The moving stages of a forklift mast each have a guide roller at the foot that runs in the rail behind, and this part carries that roller from the end of its own rail. Taking the rail's lower front corner as datum, the rail is 160 mm deep with a 20 mm web, and the roller's axis lies 180 mm back and 70 mm down. The 123 mm roller has a 60 mm stub for welding in, runs with the middle of its tread 20 mm off the face that carries it, and presses fore and aft with about 30 kN at full lift; on one stage a 40 mm cross plate, 20 to 180 mm back and with its underside 135 mm below the rail, is welded between the two ears, and 600 ears are needed a year.

The roller sits behind and below its rail, so the part is a flat bracket in the plane of the web. I cut it from 20 mm S355 to match the web and weld its top edge to the rail's end.

The force acts 70 mm below that weld. 30 kN × 70 mm is 2.1 kNm on a section of 160 × 20 mm, which gives 25 MPa. The roller also runs 30 mm beside the plate's middle: 30 kN × 30 mm is 0.9 kNm of twist, which gives 46 MPa of shear, and the force itself adds up to 14. These 60 MPa are low enough for a joint that is loaded at every lift, but only if it is welded through.

With a square top edge, welds from both faces would leave the middle of the 20 mm unfused. So this edge has a 45° bevel, 9 mm deep from each face, along the 160 mm under the rail, which leaves a 2 mm land for the two welds to melt through.

The plate is 135 mm high, down to the underside of the cross plate, so that this has nearly its full face to weld to. The hole cuts 5 mm into the top of that face over 17 mm; there the cross plate's upper weld stops, and the stub goes without a tenth of its own. It runs 50 mm past the roller's axis, which leaves about 20 mm of steel behind the hole. The hole is 60.4 mm, so the stub drops in and is welded from behind. The free corners are rounded.

With no hand and no bends, the same ear serves both sides and both stages.

CAD program (CadQuery, mm):

```python
"""Foot ear. Hangs under a stage rail and reaches back into the next rail.

x runs back from the rail's front face, y up from the ear's foot; the rail's lower front corner is at (0, 135).
"""

import cadquery as cq

PLATE = 20
WELD_PLAY = 0.4
BEVEL = 9  # from each face, which leaves a 2 mm land
RAIL_DEPTH = 160
MIDDLE_Y = 0
OUTER_Y = 100
MIDDLE_FOOT = 60
EAR = 135
EAR_ROLLER = 70
ROLLER_STUB = 60
MIDDLE_FOOT_ROLLER = (OUTER_Y + RAIL_DEPTH / 2, MIDDLE_FOOT + EAR - EAR_ROLLER)

roller = MIDDLE_FOOT_ROLLER[0] - MIDDLE_Y
part = (
    cq.Workplane("XY")
    .box(roller + 50, EAR, PLATE, centered=False)
    .edges("|Z and <X and <Y")
    .fillet(15)
    .edges("|Z and >X")
    .fillet(30)
    # The stub of a roller is welded in from behind.
    .faces(">Z")
    .workplane(origin=(0, 0, PLATE))
    .pushPoints([(roller, EAR - EAR_ROLLER)])
    .hole(ROLLER_STUB + WELD_PLAY)
)

# the top edge is welded through to the rail's end
for z, way in ((0, 1), (PLATE, -1)):
    bevel = (
        cq.Workplane("YZ")
        .polyline([(EAR - BEVEL, z), (EAR, z), (EAR, z + way * BEVEL)])
        .close()
        .extrude(RAIL_DEPTH)
    )
    part = part.cut(bevel)

result = part
```
